An indoor mains transformer must show its electrical ratings for as long as it is in use, on a label stuck to the top of its polycarbonate case. The place for it is a flat recess of 38.1 × 30.1 mm, 0.5 mm deep, with corners of 3.3 mm radius; the surface runs at about 80 °C in normal use and may reach 117 °C in a fault, hands and cloths rub across it, and 20,000 are wanted a year.

The label has to stay flat and stuck on a hot surface. Paper would brown and scuff, so it is polyester film, which keeps its size at these temperatures.

It measures 37.5 × 29.5 mm. That leaves 0.3 mm all round, enough to place it by hand without an edge riding up the side of the recess. The 3 mm corners follow the recess at the same distance, and a rounded corner is harder to lift than a sharp one.

The film is 0.1 mm thick, so its face lies 0.4 mm below the case and a cloth passes over its edges. A steel-rule die cuts the plain outline from the roll.

CAD program (CadQuery, mm):

```python
"""Rating label."""

import cadquery as cq

LABEL = (37.5, 29.5)
LABEL_R = 3
FILM = 0.1

result = (
    cq.Workplane("XY")
    .box(*LABEL, FILM, centered=(True, True, False))
    .edges("|Z")
    .fillet(LABEL_R)
)
```
